Design the stiff core inside a small rubber roller; 24,000 go into wheels each year.

The rubber is moulded and cured on the core at around 160 °C. Finished, the roller is a barrel 31.4 mm long, 12.5 mm across the middle and 8.9 at the ends. It turns freely on a fixed 2.96 mm sleeve that runs right through. Two oiled bronze bushes, 5 mm outside, 3 mm bore and 4 mm long, sit in the ends and stand 0.15 mm proud, so that they and not the core take the end rub.

The roller carries up to 100 N anywhere along its length, on dusty indoor floors.

At 24,000 a year this is a moulding. Glass-filled nylon, PA6-GF30, is stiff enough to hold the bushes in line and melts well above the curing heat.

The outside follows the barrel: 8 mm at the middle and 6.9 at the ends. That leaves 2.25 mm of rubber where the roller is fattest and 1 mm at its tips. The same taper is the draft, with the mould parting at the middle.

Two core pins form the inside and meet there. The bore is 3.4 mm at the middle and opens to 3.7, so it clears the sleeve everywhere and only the bushes touch it.

Each end has a seat of 4.97 mm for the 5 mm bush, a light press fit. It is 3.85 mm deep, which leaves the bush 0.15 mm proud. A 0.3 mm chamfer starts the bush straight. The wall round the seat is just under 1 mm, the thinnest part of the core apart from that chamfer.

The part in build123d (millimetres):

```python
"""Roller core. It has a seat for a bush in each end, and tapers both ways from the middle."""

from build123d import *

roller_len = 31.4
core_d, core_end_d, core_bore, core_taper = 8, 6.9, 3.4, 0.3
bush_d = 5
bush_len = 4
bush_proud = 0.15
bush_grip = 0.03


def outline(corners):
    """A face through corners (x, y) or (x, y, radius)."""
    with BuildSketch() as face:
        area = sum(a[0] * b[1] - a[1] * b[0] for a, b in zip(corners, corners[1:] + corners[:1]))
        Polygon(*[c[:2] for c in (corners if area > 0 else corners[::-1])], align=None)
        for x, y, *radius in corners:
            if radius and radius[0]:
                fillet(face.vertices().sort_by_distance((x, y, 0))[0], radius[0])
    return face.sketch


def turned(profile):
    """A solid of revolution about z from (radius, z) corners."""
    with BuildPart() as body:
        with BuildSketch(Plane.XZ):
            add(outline(profile))
        revolve(axis=Axis.Z)
    return body.part


seat_r, seat_z = (bush_d - bush_grip) / 2, roller_len / 2 + bush_proud - bush_len
core_inside = [(seat_r + 0.3, roller_len / 2), (seat_r, roller_len / 2 - 0.3), (seat_r, seat_z), ((core_bore + core_taper) / 2, seat_z), (core_bore / 2, 0)]

half = [(core_d / 2, 0), (core_end_d / 2, roller_len / 2), *core_inside]

result = turned(half + [(r, -z) for r, z in half[-2:0:-1]])
```
